This link joins the shoulder and elbow gearboxes of a 10 kg robot arm. Datum: the shoulder axis and the face of that gearbox's output; "inward" is toward the robot's middle.

- Shoulder output: 100 mm spigot, nine M10 threads on an 82 mm circle in three groups 120° apart, 24° between neighbours; 8 mm dowel at 28 mm radius, in line with the middle thread of one group.
- Elbow gearbox: axis 600 mm away, seat 22 mm inward, 100 mm pilot 28 mm deep, sixteen M5 screws on 117 mm, put in from inside.
- A 25 mm harness runs up the outer side under a sheet cover.
- Stop buffers, 32 mm across, travel at 105 mm radius round the shoulder and 85 mm round the elbow. They stand 13 to 33 mm inward of the datum face at the shoulder, and 28 to 48 mm at the elbow. The link must meet them. Worst blow: 70 kN at the shoulder.
- Peak shoulder torque: 1,400 N m.
- Low mass matters; 1,500 a year.

A light, closed box with two gearbox seats calls for a cored casting. I choose A356 in sand, heat treated to T6, and mill it from both sides.

Between the seats the arm cranks outward, and at mid-length it is 96 mm wide and about 82 mm deep with 8 mm side walls. The worst blow gives 70 kN x 0.105 m = 7.4 kN m, or at most about 80 MPa there. The T6 casting stands that.

A channel in the outer side, 40 mm wide and about 29 mm deep over most of its length, takes the harness, and the cover screws down over it.

At the shoulder the screws go through a 15 mm wall at the bottom of a deep pocket, with a flat floor for steel plates under their heads. The elbow end is closed outside, except for a grease plug.

Two cast dogs, 56 and 64 mm wide, meet the buffers, so the stops need no extra parts.

The model, in FreeCAD:

```python
"""Upper arm.

The origin is on the shoulder axis (J2), in the robot's middle plane. Outward is -y: the shoulder gearbox's output face is at y = -108.
The elbow axis (J3) is at z = 600.
"""

import math
import FreeCAD as App
import Part
from FreeCAD import Vector


def frame(origin, x_dir, z_dir):
    return App.Placement(origin, App.Rotation(x_dir, z_dir.cross(x_dir), z_dir, "ZXY"))


UPPER_ARM = 600
X, Y, Z = Vector(1, 0, 0), Vector(0, 1, 0), Vector(0, 0, 1)
PLAN = frame(Vector(), X, Z)  # sketches in (x, y), height z
SIDE = frame(Vector(), X, -Y)  # sketches in (x, z), height to the right
AHEAD = frame(Vector(), Y, X)  # sketches in (y, z), height forward
DRAFT = math.tan(math.radians(1.5))
STOCK = 3  # on the machined faces of castings
LEAD = 0.5  # lead-in chamfer
PITCH = {5: 0.8, 6: 1, 10: 1.5}  # coarse
CLEAR = {10: 11}


def ring(d, count, start=0, about=(0, 0)):
    """Points on a bolt circle."""
    return [polar(d / 2, start + 360 * k / count, about) for k in range(count)]


def polar(r, angle, about=(0, 0)):
    return about[0] + r * math.cos(math.radians(angle)), about[1] + r * math.sin(math.radians(angle))


def grid(us, vs):
    return [(u, v) for u in us for v in vs]


def on(plane, spots, height):
    return [plane.multVec(Vector(u, v, height)) for u, v in spots]


def oblong(u0, u1, v0, v1, r=0):
    return [(u0, v0, r), (u1, v0, r), (u1, v1, r), (u0, v1, r)]


def rounded(corners):
    """For each corner (u, v, radius) of an outline: start, middle and end of its arc."""
    arcs = []
    for k, (u, v, r) in enumerate(corners):
        here = Vector(u, v, 0)
        back, forth = ((Vector(*corners[i % len(corners)][:2], 0) - here).normalize() for i in (k - 1, k + 1))
        half = back.getAngle(forth) / 2
        middle = here + (back + forth).normalize() * (r / math.sin(half) - r) if r else here
        arcs.append((here + back * (r / math.tan(half)), middle, here + forth * (r / math.tan(half))))
    return arcs


def outline(corners):
    arcs, edges = rounded(corners), []
    for (start, middle, end), following in zip(arcs, arcs[1:] + arcs[:1]):
        if (end - start).Length > 1e-6:
            edges.append(Part.Arc(start, middle, end).toShape())
        if (following[0] - end).Length > 1e-6:
            edges.append(Part.LineSegment(end, following[0]).toShape())
    return Part.Wire(edges)


def inset(corners, by):
    moved = []
    for k, (u, v, r) in enumerate(corners):
        here = Vector(u, v, 0)
        a = (here - Vector(*corners[k - 1][:2], 0)).normalize()
        b = (Vector(*corners[(k + 1) % len(corners)][:2], 0) - here).normalize()
        there = here + Z.cross(a + b) * (by / (1 + a.dot(b)))
        moved.append((there.x, there.y, r and max(r - math.copysign(1, a.cross(b).z) * by, 0.5)))
    return moved


def lofted(plane, rows, edges=()):
    """A body through rows of (height, outline), creased at each row, with radii on the edges at the given (height, radius)."""
    body = Part.makeLoft([outline(corners).translated(Vector(0, 0, h)) for h, corners in rows], True, True)
    for h, r in edges:
        if r:
            body = body.makeFillet(r, [e for e in body.Edges if abs(e.CenterOfMass.z - h) < 1e-3])
    body.Placement = plane
    return body


def slab(plane, corners, low, high, parting=0, edges=(0, 0)):
    """A cast body that leans in from the parting, with radii on its lower and upper edge."""
    levels = sorted({low, high, min(max(parting, low), high)})
    return lofted(plane, [(h, inset(corners, abs(h - parting) * DRAFT)) for h in levels], list(zip((low, high), edges)))


def pad(plane, wire, low, high):
    body = Part.Face(wire.translated(Vector(0, 0, low))).extrude(Vector(0, 0, high - low))
    body.Placement = plane
    return body


def turned(at, up, section):
    """A round body from its section of (diameter, height)."""
    points = [Vector(d / 2, 0, h) for d, h in section]
    body = Part.Face(Part.makePolygon(points + points[:1])).revolve(Vector(), Z, 360)
    body.Placement = App.Placement(at, App.Rotation(Z, up))
    return body


def seat(at, up, d, height, fit=False):
    """Round pocket from its floor."""
    top = [(d, height - LEAD), (d + 2 * LEAD, height)] if fit else [(d, height)]
    return turned(at, up, [(0, 0), (d, 0), *top, (0, height)])


def bore(at, up, steps, above=STOCK):
    """Drilled hole with steps of (diameter, depth), from its mouth down."""
    section, height = [(0, above)], above
    for d, depth in steps:
        section += [(d, height), (d, -depth)]
        height = -depth
    point = d / 2 * math.tan(math.radians(20))
    return turned(at, up, section + [(0, height - point)])


def tapped(points, up, m, depth):
    core = round((m - PITCH[m]) * 20) / 20
    return [bore(p, up, [(m, depth), (core, depth + 2.5 * PITCH[m])]) for p in points]


def reamed(points, up, d, depth):
    return [bore(p, up, [(d, depth), (round(d - 0.3, 1), depth + 1)]) for p in points]


J2_FLANGE, J2_HUB_D, J2_PROUD, J2_HUB_PCD, J2_HUB_M = 34, 100, 8, 82, 10
J3_D, J3_FLANGE, J3_PILOT, J3_DEPTH, J3_PCD, J3_M, J3_BOLTS = 132, 22, 100, 28, 117, 5, 16
CLUSTERS, CLUSTER = (60, 180, 300), (-24, 0, 24)  # a carrier has three clusters of three bolts, between the cranks

CHEEK = 66  # the shoulder gearbox's own seat, right of the middle plane
BOSS_R, HEAD_R, ARM_HALF = 86, 66, 48
BOSS_FACE, HEAD_FACE, COVER_FACE, POCKET_FLOOR = 102, 86, 198, 123  # right of the middle plane
J2_HUB = CHEEK + J2_FLANGE + J2_PROUD
J2_CARRIER = frame(Vector(0, -CHEEK, 0), Z, -Y)
HUB_PLATE_T = 5  # steel under the heads of the hub screws spreads their preload over the casting
J2_HUB_GRIP = POCKET_FLOOR + HUB_PLATE_T - J2_HUB
J2_HUB_HEADS = on(J2_CARRIER, [polar(J2_HUB_PCD / 2, middle + spread) for middle in CLUSTERS for spread in CLUSTER], J2_HUB - CHEEK + J2_HUB_GRIP)
J2_DOWEL = on(J2_CARRIER, [polar(28, CLUSTERS[1])], J2_HUB - CHEEK)
J3_SEAT = frame(Vector(0, -HEAD_FACE, UPPER_ARM), X, Y)
GUARD_T = 3  # the sheet covers over the harness
ARM_COVER_SPOTS = grid((-29, 29), (214, 490))
ARM_PLUGS = [Vector(0, -135, UPPER_ARM), Vector(0, -POCKET_FLOOR, 0)]  # grease
ARM_CRANK = [(-99, -100, 0), (-99, 78, 60), (-122, 186, 80), (-108, 471, 60), (-83, 533, 25), (-83, 680, 0), (-134, 680, 0), (-143, 605, 90), (-201, 498, 25), (-201, 212, 60), (-145, -100, 0)]
J2_DOG_HALF, J3_DOG_HALF, J3_DOG_FACE = 28, 32, 64  # the dogs that meet the buffers
ARM_FACES = [
    seat(-Y * BOSS_FACE, Y, 176, 8),
    seat(-Y * J2_HUB, Y, J2_HUB_D, J2_HUB - BOSS_FACE, True),
    pad(SIDE, outline(oblong(-46, 46, 480, 552, 12)), J3_DOG_FACE - 5, J3_DOG_FACE),
    seat(J3_SEAT.Base, Y, J3_D + 6, HEAD_FACE + 1 - J3_DOG_FACE),
    seat(J3_SEAT.Base - Y * (J3_DEPTH + 2), Y, J3_PILOT, J3_DEPTH + 2, True),
    pad(SIDE, outline(oblong(-62, 62, 170, 530, 20)), COVER_FACE, COVER_FACE + 4),
    seat(-Y * POCKET_FLOOR, -Y, 114, STOCK + 2),
    seat(ARM_PLUGS[0], -Y, 20, 6),
]
ARM_HOLES = [
    *[bore(p, -Y, [(CLEAR[J2_HUB_M], J2_HUB_GRIP + 0.5)], 0.5) for p in J2_HUB_HEADS],
    *reamed(J2_DOWEL, Y, 8.02, 9),
    *tapped(on(J3_SEAT, ring(J3_PCD, J3_BOLTS), 0), Y, J3_M, 25 - (J3_FLANGE - 6) + 2 * PITCH[J3_M]),
    *tapped(on(SIDE, ARM_COVER_SPOTS, COVER_FACE), -Y, 6, 12 - GUARD_T + 2 * PITCH[6]),
    *tapped(ARM_PLUGS, -Y, 10, 23),
]


def upper_arm_blank():
    hip, neck = polar(BOSS_R, 11), polar(HEAD_R, -9, (0, UPPER_ARM))
    waist = hip[1] + (hip[0] - ARM_HALF) / math.tan(math.radians(11))
    throat = neck[1] - (neck[0] - ARM_HALF) / math.tan(math.radians(9))
    right = [(hip[0], hip[1], 0), (ARM_HALF, waist, 300), (ARM_HALF, throat, 300), (neck[0], neck[1], 0)]
    left = [(-u, v, r) for u, v, r in reversed(right)]
    edges = []
    for flank, top in ((right, UPPER_ARM + HEAD_R), (left, -BOSS_R)):
        start, first, second, end = rounded(flank)
        edges += [
            Part.LineSegment(start[2], first[0]).toShape(),
            Part.Arc(*first).toShape(),
            Part.LineSegment(first[2], second[0]).toShape(),
            Part.Arc(*second).toShape(),
            Part.LineSegment(second[2], end[0]).toShape(),
            Part.Arc(end[0], Vector(0, top, 0), Vector(-end[0].x, end[0].y, 0)).toShape(),
        ]
    body = pad(SIDE, Part.Wire(edges), 60, 220)
    body = body.common(slab(AHEAD, ARM_CRANK, -95, 95))
    body = body.makeFillet(8, sharp_edges(body))
    body = body.fuse(slab(AHEAD, oblong(-112, -78, 89, 114, 5), -J2_DOG_HALF, J2_DOG_HALF, 0, (3, 3)))
    dog = [(-114, 462, 4), (STOCK - J3_DOG_FACE, 502, 6), (STOCK - J3_DOG_FACE, 538, 4), (-104, 538, 4)]
    body = body.fuse(slab(AHEAD, dog, -J3_DOG_HALF, J3_DOG_HALF, 0, (2, 2)))
    body = body.fuse(slab(AHEAD, oblong(-152, -112, 36, 58, 6), 0, 83, 0, (0, 3)))  # zeroing pad
    return body.removeSplitter()


def sharp_edges(body):
    """The edges at which two faces meet at more than 30 degrees."""
    faces = [(face, face.Edges) for face in body.Faces]
    sharp = []
    for edge in body.Edges:
        middle = edge.valueAt((edge.FirstParameter + edge.LastParameter) / 2)
        n = [face.normalAt(*face.Surface.parameter(middle)) for face, rim in faces if any(e.isSame(edge) for e in rim)]
        if len(n) == 2 and n[0].getAngle(n[1]) > math.radians(30):
            sharp.append(edge)
    return sharp


def upper_arm_cores():
    pocket = [(-74, -72, 66), (74, -72, 66), (62, 60, 40), (36, 104, 22), (-36, 104, 22), (-62, 60, 40)]
    rows = ((84, 44, -150, -128), (125, 46, -146, -118), (200, 40, -161, -129), (465, 40, -161, -117), (505, 38, -150, -112))
    channel = [(-215, 80, 0), (-146, 80, 0), (-169, 205, 60), (-169, 400, 6), (-150, 410, 6), (-150, 450, 6), (-169, 460, 6), (-166, 540, 0), (-215, 540, 0)]
    return [
        slab(SIDE, pocket, POCKET_FLOOR + STOCK, 215, 215, (6, 0)),
        lofted(PLAN, [(z, oblong(-half, half, outer, inner, 9)) for z, half, outer, inner in rows]),
        pad(AHEAD, outline(channel), -20, 20),  # cable channel
        slab(SIDE, [(-30, 522, 16), (30, 522, 16), (54, 600, 60), (54, 690, 5), (-54, 690, 5), (-54, 600, 60)], 136, 215, 215),
        Part.makeCylinder(J3_PILOT / 2 - STOCK, J3_DEPTH + STOCK, J3_SEAT.Base + Y * (1 - J3_DEPTH), Y),
    ]


part = upper_arm_blank()
for core in upper_arm_cores():
    part = part.cut(core)

# Faces and seats first, then the holes.
for face in ARM_FACES:
    part = part.cut(face)
part = part.cut(ARM_HOLES)

result = part.removeSplitter()
Part.show(result)
```
